In a robot's lift, one gearmotor turns two crank gears, one on either side of its shaft. This part passes the torque on and keeps both gears in step.

All lengths run outward from the collar on the gearbox shaft:
- Shaft: 20 mm in diameter, 36 long, M6 thread in its end; key 6 wide and 28 long, from 4 to 32 mm, standing 2.5 mm proud.
- Crank gears: 52 teeth, module 2, 20 degrees, axes 78 mm to each side, teeth from 8 to 26 mm.
- The motor's support surrounds the shaft up to 6 mm, with a hole of 42 mm.
- Torque: 50 N m at full load; the motor is rated for 86 N m.
- Slow reversing strokes, greased, all day.
- 200 a year.

The centre distance settles the teeth: 2 × 78 / 2 - 52 = 26. With a gear on each side, equal tooth forces cancel and the gearbox shaft gets little but torque.

At 50 N m each mesh carries 50 / 0.026 / 2 = 960 N. Contact stress is then about 190 × 2.5 × √(960 × 1.5 / (18 × 52)) = 590 MPa. Soft C45 would pit, so the pinion is hobbed from 42CrMo4 bar supplied at 30 HRC, which needs no hardening or grinding afterwards.

The teeth are 20 mm wide, from 7 to 27 mm, and overlap the gears by 1 mm at each end. A 36 mm boss runs on at both ends. It clears the support's hole by 3 mm and uses the whole key: 86 / 0.010 = 8,600 N on 22 × 2.5 mm is 156 MPa.

The total length is 36.5 mm, half a millimetre more than the shaft, so a cap on the end thread can clamp it.

CAD program (build123d, mm):

```python
"""Lift pinion."""

import functools
import math
from build123d import *

def sin(angle):
    return math.sin(math.radians(angle))


def cos(angle):
    return math.cos(math.radians(angle))


def tan(angle):
    return math.tan(math.radians(angle))


LEAD_IN = 0.5
KEYWAYS = {16: (5, 2.3), 20: (6, 2.8), 25: (8, 3.3)}  # DIN 6885: width, depth in the hub
MODULE = 2
BACKLASH = 0.12
PINION_TEETH = 26
LIFT_AXLE_D = 20
PINION_W = 20
LIFT_BOSS = (36, 7, 9.5)
LOW = (Align.CENTER, Align.CENTER, Align.MIN)
UP = (0, 0, 1)


def rims(part, diameter):
    return part.edges().filter_by(GeomType.CIRCLE).filter_by(lambda e: abs(2 * e.radius - diameter) < 0.001)


def keyed_bore(diameter):
    width, depth = KEYWAYS[diameter]
    with BuildSketch(mode=Mode.PRIVATE) as bore:
        Circle(diameter / 2)
        Rectangle(diameter / 2 + depth, width, align=(Align.MIN, Align.CENTER))
    return bore.sketch


@functools.cache
def gear_outline(teeth):
    """Involute teeth of 20 degrees, the first one on +x."""
    pitch = MODULE * teeth / 2
    base, tip, root = pitch * cos(20), pitch + MODULE, pitch - 1.25 * MODULE
    start = max(base, pitch - MODULE)

    def flank(radius, side, turn, wider=0):
        roll = math.acos(min(base / radius, 1))
        half = math.degrees((math.pi * MODULE / 4 - BACKLASH / 2) / pitch + tan(20) - math.radians(20) - math.tan(roll) + roll + wider / radius)
        return Vector(radius * cos(turn + side * half), radius * sin(turn + side * half))

    edges = []
    for k in range(teeth):
        turn, after = 360 * k / teeth, 360 * (k + 1) / teeth
        foot = lambda side, at: flank(start, side, at, 0.12 * MODULE) * (root / start)
        edges.append(Edge.make_line(foot(-1, turn), flank(start, -1, turn)))
        edges.append(Edge.make_three_point_arc(*(flank(r, -1, turn) for r in (start, pitch, tip))))
        edges.append(Edge.make_line(flank(tip, -1, turn), flank(tip, 1, turn)))
        edges.append(Edge.make_three_point_arc(*(flank(r, 1, turn) for r in (tip, pitch, start))))
        edges.append(Edge.make_line(flank(start, 1, turn), foot(1, turn)))
        edges.append(Edge.make_line(foot(1, turn), foot(-1, after)))
    return Face(Wire(edges))


teeth = PINION_TEETH
bore = LIFT_AXLE_D
boss = LIFT_BOSS

diameter, before, behind = boss
with BuildPart() as gear:
    Cylinder(diameter / 2, before + PINION_W + behind, align=LOW)
    extrude(gear_outline(teeth).moved(Pos(0, 0, before)), amount=PINION_W, dir=UP)
    Hole(bore / 2)
    chamfer(rims(gear, bore), LEAD_IN)
    extrude(keyed_bore(bore), amount=before + PINION_W + behind, mode=Mode.SUBTRACT)

result = gear.part
```
